Four tubular legs carry a spraying drone, and each needs an end that protects the tube and grips the ground. The leg is aluminium tube, 18 mm outside with a 3 mm wall, cut square. It comes down at 47° from the vertical. Use the centre of its end face as datum.

A firm landing with a full tank puts 370 N on each leg, straight up from the ground. The craft lands on soil, stubble, concrete and truck beds. Wet clay will try to pull the part off as it takes off again. Crews should be able to replace it by hand.

Expect pesticide, sunlight and temperatures from 0 to 40 °C. Yearly need: 1,200.

A leg that leans by 47° would stand on one edge of a flat-ended cap. The end here is a ball of 11 mm radius about the centre of the tube's end, so it meets the ground in the same way at any lean.

EPDM bears sun and water and cushions the landing. It is pressed in a simple mould with one core.

The sleeve reaches 18 mm up the leg. Its bore is 17.4 mm at the mouth and 17.0 mm at the bottom, on an 18 mm tube, so stretch alone holds it and it still comes off by hand. Whether that is enough in wet clay needs a trial.

The tube's wall bears on a ledge inside, with about 7.5 mm of rubber between it and the point of contact. A hollow in the middle, 6 mm deep, leaves 5 mm at the tip instead of 11, so the rubber cures more evenly.

The part in FreeCAD (millimetres):

```python
"""Foot."""

import FreeCAD as App
import Part
from FreeCAD import Vector
from math import atan2, cos, pi, sin, tan

LEG_D = 18
LEG_WALL = 3
FOOT_D, FOOT_L = 22, 18


def spot(c, a):
    """The point at angle a on the circle c = (x, z, r) in the XZ plane."""
    return Vector(c[0] + c[2] * cos(a), 0, c[1] + c[2] * sin(a))


def arc(c, start, end):
    """The arc of circle c between two angles."""
    return Part.Arc(spot(c, start), spot(c, (start + end) / 2), spot(c, end)).toShape()


# Round underside, tangent to the slightly leaning outer wall
R = FOOT_D / 2
lean = atan2(0.4, FOOT_L + R)
ball = (R - R / tan((pi / 2 - lean) / 2), 0, R)
# The ball's centre lies just past the axis, so a very flat cone closes the tip
ball_start = -pi / 2 + 2 * atan2(-ball[0], R)

# Rounded bottom of the hollow
r = 4
hollow_lean = atan2(0.5, 6)
hollow_r = LEG_D / 2 - LEG_WALL - 1.5
hollow = (hollow_r - r / tan((pi / 2 + hollow_lean) / 2), -6 + r, r)

# Half section, revolved about z
tip = Vector(0, 0, -FOOT_D / 2)
outside = Part.makePolygon([
    spot(ball, lean),
    Vector(FOOT_D / 2 - 0.4, 0, FOOT_L),
    Vector(LEG_D / 2 - 0.3, 0, FOOT_L),
    Vector(LEG_D / 2 - 0.5, 0, 0),
    Vector(LEG_D / 2 - LEG_WALL - 1, 0, 0),
    spot(hollow, -hollow_lean),
])
inside = Part.makePolygon([spot(hollow, -pi / 2), Vector(0, 0, -6), tip, spot(ball, ball_start)])
edges = [arc(ball, ball_start, lean)] + outside.Edges + [arc(hollow, -hollow_lean, -pi / 2)] + inside.Edges
profile = Part.Face(Part.Wire(edges))

result = profile.revolve(Vector(0, 0, 0), Vector(0, 0, 1), 360)
Part.show(result)
```
